A fault interrupter opens three contacts together. This plate carries their push rods and slides 13 mm along the axis. Datum: its centre, x to the right as seen from behind, y up; the drive comes from the front.

- Guides: four 16 pillars at (±51, ±51), in bought bushes of 20 outside with 24 collars in front.
- Push-rod screws: 10 shoulders at x = 0 and ±101.6, y = 0. Their 16 heads bear on the front; 19 springs press on the back, 670 N each.
- Opening springs, 26 across, round the pillars: 330 N each on the back.
- Drive: two upright 6 mm plates, welded to the front 17 apart about x = 0, bring 3.3 kN.
- Small springs to locate: 12.5 on an 8 pin in front at (0, 22); 7.5 behind at (0, -62).
- A damper rod, 12 across, strikes the front at (72, 0): 11 J over 7 mm.
- A 6 pin points left at y = 34.
- Stay above y = -80.
- 240 a year.

Plate suits this: every force acts square to it. I cut it by laser from 12 mm S355, then bore the holes that guide.

A 140 square holds the four bushes, and a 40 wide arm on each side reaches the outer push rods, 243 over all. A full rectangle would only add mass to a part that must move fast. The right arm also backs the damper's rod.

The plate bends most beside the drive plates: 670 N x 87 + 660 N x 36.5 = 82 N m. Over 140 x 12²/6 = 3360 mm³ that is 25 MPa, which leaves plenty for shocks.

Bushes press into 20 holes. The push-rod screws pass through 10.2 holes, free to slide as their springs give. Pockets 4 deep, front and back, keep the two small springs in place. The side pin presses into a hole drilled 14 deep into the left edge, at mid-thickness.

CAD program (build123d, mm):

```python
"""Carriage. Its front lies on z = 0, its back on z = 12."""

from collections import namedtuple
from build123d import *

DOWEL_GRIP = 0.02
Coil = namedtuple("Coil", "wire outer coils free fitted")  # a compression spring
UP = (Align.CENTER, Align.CENTER, Align.MIN)
SIDES = (-1, 1)
POLE_PITCH = 101.6
POLE_XS = [POLE_PITCH, 0, -POLE_PITCH]
TIE_HOLES = [(x * 51, y * 51) for x in SIDES for y in SIDES]
LOBE_BASE = 149
LOBE_RISE = 14
ROLLER_D = 30
ROLLER_Z = LOBE_BASE + LOBE_RISE + ROLLER_D / 2
TRIP_W = 24
TRIP_SPRING_Y = 22
CATCH_HORN = (273, -62)  # where its spring bears
SPRING_SEAT = 4  # depth of the pockets that locate the small springs
CARRIAGE_Z, CARRIAGE_T, CARRIAGE_HALF = 243, 12, 70
CARRIAGE_BACK = CARRIAGE_Z + CARRIAGE_T
GUIDE_SEAT = 20
LATCH_SPRING = Coil(0.9, 7.5, 11, 36, CATCH_HORN[0] - CARRIAGE_BACK + 2 * SPRING_SEAT)
LEVER_SPRING = Coil(1.4, 12.5, 18, 76, CARRIAGE_Z - ROLLER_Z - TRIP_W / 2 + 2 * SPRING_SEAT)
FLAG_PIN = (CARRIAGE_Z + CARRIAGE_T / 2, 34)
FLAG_PIN_DEPTH = 14


def rounds(d, start, end, spots=((0, 0),), plane=Plane.XY, mode=Mode.ADD):
    """Cylinders square to a plane, between two distances from it."""
    with Locations(*[plane.location * Pos(u, v, min(start, end)) for u, v in spots]):
        Cylinder(d / 2, abs(end - start), align=UP, mode=mode)


def drill(d, start, end, spots=((0, 0),), plane=Plane.XY):
    rounds(d, start, end, spots, plane, Mode.SUBTRACT)


def discs(d, spots=((0, 0),), mode=Mode.ADD):
    with Locations(*spots):
        Circle(d / 2, mode=mode)


def holes(d, spots=((0, 0),)):
    discs(d, spots, Mode.SUBTRACT)


SIDE_VIEW = Plane((0, 0, 0), x_dir=(0, 0, 1), z_dir=(-1, 0, 0))  # sketches in z and y

with BuildPart() as carriage:
    with BuildSketch():
        RectangleRounded(2 * CARRIAGE_HALF, 2 * CARRIAGE_HALF, 16)
        SlotCenterToCenter(2 * POLE_PITCH, 40)
        holes(GUIDE_SEAT, TIE_HOLES)
        holes(10.2, [(x, 0) for x in POLE_XS])
        holes(8 - DOWEL_GRIP, [(0, TRIP_SPRING_Y)])
    extrude(amount=CARRIAGE_T)
    drill(6 - DOWEL_GRIP, CARRIAGE_HALF - FLAG_PIN_DEPTH, CARRIAGE_HALF, [(CARRIAGE_T / 2, FLAG_PIN[1])], SIDE_VIEW)
    drill(LEVER_SPRING.outer + 0.5, 0, SPRING_SEAT, [(0, TRIP_SPRING_Y)])
    drill(LATCH_SPRING.outer + 0.5, CARRIAGE_T, CARRIAGE_T - SPRING_SEAT, [(0, CATCH_HORN[1])])

result = carriage.part
```
